This piece closes the bottom of a machine cabinet and carries about 35 kg of equipment. It fills a frame opening 1100 x 500 mm between 50 mm square tubes and should lie level with their tops. Measure x from the middle and y back from the front of the opening. M5 screws come from above for a pump at x -330 ± 58, y 120 ± 45; a computer at x 230 ± 164, y 140 ± 70; a valve plate at x -335, -195 and -55, y 422; an electrical box at x 75 and 475, y 438 and 484; and an earth lug at x -60, y 290. A 19 mm drain hose passes at x 500, y 270. The underside can't be reached once the machine stands. We need 20 a year.

One sheet of 2 mm DC01, laser-cut and folded, does this without any tooling. I make it a pan 1098 x 498 mm, which leaves 1 mm at each side to drop it between the tubes and for the weld to bridge. Over such lengths a folded pan and a welded frame can each be a millimetre out, 2 mm together. With only 0.1 mm at each side the pan could then be 1.8 mm too big to go in. Its four lips are 30 mm high and point down, so the top is flat and level with the frame, while the lips stiffen the sheet and give a long edge to weld against the tubes. The corners are relieved by 5 mm so that the bends don't run into each other.

Nobody can hold a nut from below, so all sixteen fixing points are 6.4 mm holes for M5 self-clinching nuts. Two millimetres of sheet is enough for these nuts to grip, where a tapped hole would have only two or three threads. The drain hose gets a 20 mm hole, 1 mm over its own size. The pan is welded in and then powder-coated with the frame. Before coating, all sixteen threads are plugged and a 15 mm circle round the earth lug's hole is masked on top, because the lug needs bare metal under it.

The part in build123d (millimetres):

```python
"""Floor, drawn upside down.

The origin is the middle of its top face; z points down and y to the front.
The constants that end in _Y count back from the frame's front face, 50 mm in front of the opening.
"""

from build123d import *

UP = (0, 0, 1)
RIGHT = (1, 0, 0)
SIDES = (-1, 1)
CUT = Mode.SUBTRACT
G34 = (26.44, 1.814)
G12 = (20.96, 1.814)
CLINCH_HOLE = 6.4
WIDTH, DEPTH = 1200, 600
TUBE = 50
LONG_RAIL_L = WIDTH - 2 * TUBE
SIDE_RAIL_L = DEPTH - 2 * TUBE
FLOOR_T = 2
FLOOR_LIP = 30
WELD_GAP = 1  # at each side, since pan and frame can each be 1 mm out
SUCTION_X = -330
HOSE_D = {G12: 19, G34: 26}
SPOUT_X = 500
SPOUT_Y = 320
PUMP_X = SUCTION_X
PUMP_Y = 170
PUMP_HOLES = [(sx * 58, sy * 45) for sx in SIDES for sy in SIDES]
PC_X = 230
PC_Y = 190
PC_L = 300
PC_HOLES = [(sx * (PC_L / 2 + 14), sy * 70) for sx in SIDES for sy in SIDES]
EARTH_X = -60
EARTH_Y = 340
AIR_X = -195
AIR_Y = 500
AIR_FOOT_HOLES = [(x, -28) for x in (-140, 0, 140)]
BOX_X = 275
BOX_Y = 458
BOX_FOOT_HOLES = [(sx * 200, z) for sx in SIDES for z in (30, 76)]


def at(x, y, z, way=UP, turn=0):
    """A place whose own z points along way; on a wall, its own y points up."""
    return Plane((x, y, z), RIGHT if way[2] else Vector(UP).cross(Vector(way)), way).location * Rot(0, 0, turn)


def rods(d, starts, way, length, mode=Mode.ADD):
    with Locations(*[at(*p, way) for p in starts]):
        Cylinder(d / 2, length, align=(Align.CENTER, Align.CENTER, Align.MIN), mode=mode)


def drill(d, starts, way, depth):
    rods(d, starts, way, depth, CUT)


def fold(plane, line, t, length):
    """Sheet t thick with square bends of inside radius t: one face follows line, the metal lies to its left."""
    line = [Vector(p) for p in line]
    left = [Vector(UP).cross((b - a).normalized()) * t for a, b in zip(line, line[1:])]
    other = [p + a + b for p, a, b in zip(line, [Vector(), *left], [*left, Vector()])]
    with BuildSketch(plane) as section:
        Polygon(*[(p.X, p.Y) for p in line + other[::-1]], align=None)
        for k in range(1, len(line) - 1):
            outer, inner = (line[k], other[k])[::1 if left[k - 1].cross(left[k]).Z > 0 else -1]
            fillet(section.vertices().sort_by_distance(outer)[0], 2 * t)
            fillet(section.vertices().sort_by_distance(inner)[0], t)
    extrude(section.sketch, length / 2, both=True)


def channel(width, height):
    return [(-width / 2, height), (-width / 2, 0), (width / 2, 0), (width / 2, height)]


def tray(length, width, height, t):
    """A pan on z = 0 with four flanges up and relieved corners."""
    fold(Plane.XZ, channel(length, height), t, width - 5 * t)
    fold(Plane.YZ, channel(width, height), t, length - 5 * t)


FLOOR_HOLES = ([(PUMP_X + x, PUMP_Y + y) for x, y in PUMP_HOLES] + [(PC_X + x, PC_Y + y) for x, y in PC_HOLES]
               + [(AIR_X + x, AIR_Y + y) for x, y in AIR_FOOT_HOLES] + [(BOX_X - x, BOX_Y + z) for x, z in BOX_FOOT_HOLES])
FLOOR_NUTS = [(x, DEPTH / 2 - y, 0) for x, y in FLOOR_HOLES + [(EARTH_X, EARTH_Y)]]

with BuildPart() as floor:
    tray(LONG_RAIL_L - 2 * WELD_GAP, SIDE_RAIL_L - 2 * WELD_GAP, FLOOR_LIP, FLOOR_T)
    drill(CLINCH_HOLE, FLOOR_NUTS, UP, FLOOR_T)
    drill(HOSE_D[G12] + 1, [(SPOUT_X, DEPTH / 2 - SPOUT_Y, 0)], UP, FLOOR_T)

result = floor.part
```
